A servo motor of a welding robot drives its joint's gear train through this pinion, in oil, at 3,000 rpm and up to 22 N m either way. Measured from the motor's flange face, a 30 mm collar ends at 5 mm and a 22 mm shaft at 58 mm; the shaft has a 6 × 6 × 25 key, centred 15 mm from its end, and an M8 centre thread. The mating gear has 63 teeth, module 2, 20°, cut 0.05 mm thin; it stands at 89 mm centres, with its teeth between 44 and 60 mm from the flange. Motor and pinion go in together through a 66 mm hole. Yearly need: 120.

At 89 mm centres the 63-tooth gear calls for 89 − 63 = 26 teeth. They are 56 mm over the tips and pass the 66 mm hole. They are thinned by 0.05 mm, like the mating teeth.

The teeth lie at the shaft's far end, so a 38 mm hub runs back to the collar, making the piece 55 mm long. It ends 2 mm beyond the shaft. A washer and screw in the centre thread can therefore draw it hard against the collar without touching the shaft.

The torque reverses, so the key carries it: 22 N m on an 11 mm radius is 2,000 N, and over 19 × 2.5 mm of flank that is 42 MPa. The keyway is 2.8 mm deep and broached right through, which leaves 5.2 mm of hub above it. 16MnCr5 is hobbed and case hardened, then the 22 mm bore is ground so that the teeth run true.

CAD program (FreeCAD, mm):

```python
"""Motor pinion."""

import math
import FreeCAD as App
import Part
from FreeCAD import Vector

KEYWAYS = {6: (3.5, 2.8), 8: (4, 3.3)}  # DIN 6885, by the key's width: depth in the shaft and in the hub


def polar(r, angle):
    return Vector(r * math.cos(math.radians(angle)), r * math.sin(math.radians(angle)), 0)


MODULE = 2
PINION = 26
BACKLASH = 0.05
MOTOR_FACE = 150
GEAR_WIDTH = 16
HUB_START = 74
TEETH = (HUB_START + GEAR_WIDTH, HUB_START + 2 * GEAR_WIDTH)
MOTOR_130 = (130, 190, 110, 145, 8, 14, 22, 58)
MOTOR_COLLAR = 5
MOTOR_KEY = (6, 6, 25, 15)
HUB_GEARS = {  # teeth, hub, end of the hub, shaft, backlash
    "Motor pinion": (PINION, 38, MOTOR_FACE - MOTOR_COLLAR - TEETH[0], MOTOR_130[6], BACKLASH)}


def involute(module, count, backlash=BACKLASH):
    """Spur teeth of 20 degrees, the first of them on the x axis."""
    pitch, angle = module * count / 2, math.radians(20)
    base, tip, root = pitch * math.cos(angle), pitch + module, pitch - 1.25 * module

    def roll(r):
        a = math.acos(min(1, base / r))
        return math.tan(a) - a

    def half(r):
        return math.degrees((math.pi * module / 2 - backlash) / (2 * pitch) + roll(pitch) - roll(r))

    start, edges = max(base, root), []
    flank = [start, (start + tip) / 2, tip]
    for k in range(count):
        middle, following = 360 * k / count, 360 * (k + 1) / count
        gap = (middle + half(start), (middle + following) / 2, following - half(start))
        edges.append(Part.Arc(*[polar(r, middle - half(r)) for r in flank]).toShape())
        edges.append(Part.Arc(*[polar(tip, middle + side * half(tip)) for side in (-1, 0, 1)]).toShape())
        edges.append(Part.Arc(*[polar(r, middle + half(r)) for r in flank[::-1]]).toShape())
        if root < start:
            edges.append(Part.LineSegment(polar(start, gap[0]), polar(root, gap[0])).toShape())
        edges.append(Part.Arc(*[polar(root, a) for a in gap]).toShape())
        if root < start:
            edges.append(Part.LineSegment(polar(root, gap[2]), polar(start, gap[2])).toShape())
    return Part.Face(Part.Wire(edges))


def turned(d, length, edge=0.5):
    """A round piece. The corners that face its ends are chamfered."""
    piece = Part.makeCylinder(d / 2, length)
    ends = [e for e in piece.Edges if e.BoundBox.ZLength < 0.01]
    return piece.makeChamfer(edge, ends)


def seat(d, mouth, lead=0.8):
    """A bore with a lead-in."""
    bore = Part.makeCylinder(d / 2, mouth)
    return bore.fuse(Part.makeCone(d / 2, d / 2 + lead, lead, Vector(0, 0, mouth - lead)))


def keyway_depth(bore, key):
    return bore / 2 + KEYWAYS[key[0]][1]


def hub_gear(count, hub, hub_end, shaft, backlash):
    """A keyed pinion; z = 0 is its outer face."""
    part = involute(MODULE, count, backlash).extrude(Vector(0, 0, GEAR_WIDTH))
    part = part.fuse(turned(hub, hub_end)).removeSplitter()
    part = part.cut(seat(shaft, hub_end, lead=0.5))
    keyway = Part.makeBox(keyway_depth(shaft, MOTOR_KEY), MOTOR_KEY[0], hub_end, Vector(0, -MOTOR_KEY[0] / 2, 0))
    return part.cut(keyway).removeSplitter()


result = hub_gear(*HUB_GEARS["Motor pinion"])
Part.show(result)
```
